A toy robot's wheel may roll forward only. Inside the wheel a small pawl catches saw teeth; your part closes the wheel's open side against dust and gives the pawl its pivot.

Take the axle's centre as datum, and measure outward from the foot of the outer face of the chassis post that holds the 3 mm axle. That post tapers: it is 1.7 mm thick at its foot, 1.5 mm thick and 9.8 mm wide at the axle, and ends 4.4 mm above it. A wall that runs into the post has its top 3.6 mm below the axle. The wheel's open face turns 1.5 mm out; its recess has a radius of 10.05 mm at the mouth and is 2.9 mm deep. The pawl has a 3.2 mm eye, is 2.4 mm wide, starts 1.7 mm out and pivots 5.6 mm straight below the axle. It pushes on its pivot with up to 9 N. The floor is 13 mm below the axle; stay 2 mm off it.

There is one on each side of the robot: 200,000 a year.

The cover must not turn, although the pawl tries to turn it. Two keys, 5 mm either side of the axle, straddle the post and take that torque. They start 3 mm below the axle, which clears the wall behind, and are 1.4 mm long against the post's 1.5 mm.

The disc has a radius of 10.4 mm. That laps the wheel's recess by 0.35 mm and stays 2.6 mm off the floor. At 1.2 mm thick, and 0.05 mm off the post, it leaves 0.25 mm to the turning wheel.

The pivot is a 3 mm peg, 2.9 mm long, so it reaches right through the pawl. The push acts 1.65 mm from the disc: 9 × 1.65 / 2.65 mm³ = 5.6 MPa, little for ABS. So disc, peg and keys can be one injection moulding, with the peg in one half of the mould and the keys in the other. The keys are symmetrical, and the same piece, turned half round, fits the other side.

The model, in build123d:

```python
"""Ratchet cover. Closes the wheel and carries the pawl; two keys straddle the chassis' post, called saddle below.

The origin is on the axle, at the disc's inner face, 0.05 mm outside the foot of the post's outer face; +x runs outward and +z up."""

import math
from build123d import *

ARC = "arc"                     # marks the middle point of an arc in an outline
DRAFT = 1.0
RIB_DRAFT = 0.6
PLAY = 0.2                      # of the bore on the axle
FLOOR_Z = 2.6
AXLE_D = 3
WHEEL_R = 13
SADDLE_HALF = 5
PAWL_DROP = 5.6
PAWL_T = 2.4
PAWL_PEG_D = 3
TOP, SIDE, FRONT = Plane.XY, Plane.YZ, Plane.XZ     # levels run along +z, +x and -y
CUT = Mode.SUBTRACT


def tan(degrees):
    return math.tan(math.radians(degrees))


def polar(r, degrees, about=(0, 0)):
    return about[0] + r * math.cos(math.radians(degrees)), about[1] + r * math.sin(math.radians(degrees))


def rectangle(u0, u1, v0, v1, r=0):
    if not r:
        return [(u0, v0), (u1, v0), (u1, v1), (u0, v1)]
    corners = [(u1 - r, v0 + r), (u1 - r, v1 - r), (u0 + r, v1 - r), (u0 + r, v0 + r)]
    return [p for k, c in enumerate(corners) for p in (polar(r, 90 * k - 90, c), (*polar(r, 90 * k - 45, c), ARC), polar(r, 90 * k, c))]


def edges_of(points, level=0):
    spots, edges = [Vector(p[0], p[1], level) for p in points], []
    for i, p in enumerate(points):
        j, k = (i + 1) % len(points), (i + 2) % len(points)
        if len(p) == 2:
            edges.append(Edge.make_three_point_arc(spots[i], spots[j], spots[k]) if len(points[j]) == 3 else Edge.make_line(spots[i], spots[j]))
    return edges


def outline(points, level=0, on=TOP):
    return Wire(edges_of(points, level)).moved(on.location)


def inset(points, by):
    """The outline moved in by so much all round."""
    if not by:
        return points
    turn = math.copysign(1, sum(a[0] * b[1] - b[0] * a[1] for a, b in zip(points, [*points[1:], points[0]])))
    edges, moved, k = edges_of(points), [], -1
    inward = lambda edge, t: Vector(0, 0, turn).cross(edge.tangent_at(t))
    for p in points:
        if len(p) == 2:
            k += 1
            a, b = inward(edges[k - 1], 1), inward(edges[k], 0)
            way = (a + b) / (1 + a.dot(b))
        else:
            way = inward(edges[k], 0.5)
            p = (*tuple(edges[k].position_at(0.5))[:2], ARC)
        moved.append((p[0] + by * way.X, p[1] + by * way.Y, *p[2:]))
    return moved


def stepped(points, levels, on=TOP):
    """A solid through the outline at each (level, inset)."""
    return Solid.make_loft([outline(inset(points, by), level, on) for level, by in levels], ruled=True)


def prism(points, a, b, on=TOP, draft=DRAFT, bevel=0):
    """The outline at level a, drawn to level b and leaning in by the draft; a bevel breaks the far edge."""
    lean = abs(b - a) * tan(draft)
    return stepped(points, [(a, 0), (b - math.copysign(bevel, b - a), lean), (b, lean + bevel)] if bevel else [(a, 0), (b, lean)], on)


def block(u0, u1, v0, v1, a, b, on=TOP, draft=DRAFT, r=0):
    return prism(rectangle(*sorted((u0, u1)), *sorted((v0, v1)), r), a, b, on, draft)


def turned(profile, on=TOP, at=(0, 0), wall=0, seam=0):
    """A profile of (radius, level) revolved about the plane's normal; with a wall, the room inside it."""
    profile = [(q[0] if p[0] else 0, *q[1:]) for p, q in zip(profile, inset(profile, wall))]
    solid = Solid.revolve(Face(outline(profile, 0, FRONT)), 360, Axis.Z)
    return solid.moved(on.location * Pos(*at) * Rot(0, 0, seam))


def pin(d, at, a, b, on=TOP, draft=RIB_DRAFT, lead=0):
    """A round of diameter d at level a, drafted to level b; a lead breaks the far edge."""
    r = d / 2 - abs(b - a) * tan(draft)
    tip = [(r, b - math.copysign(lead, b - a)), (r - lead, b)] if lead else [(r, b)]
    return turned([(0, a), (d / 2, a), *tip, (0, b)], on, at, seam=37)


COVER_T = 1.2

with BuildPart() as cover:
    with BuildSketch(SIDE):
        Circle(WHEEL_R - FLOOR_Z)
        Circle((AXLE_D + PLAY) / 2, mode=CUT)
    extrude(amount=COVER_T)
    add(pin(PAWL_PEG_D, (0, -PAWL_DROP), COVER_T, COVER_T + PAWL_T + 0.5, SIDE, 0, lead=0.3))
    add([block(s * SADDLE_HALF, s * (SADDLE_HALF + 2), -3, 4.2, 0, -1.4, SIDE) for s in (-1, 1)])

result = cover.part
```
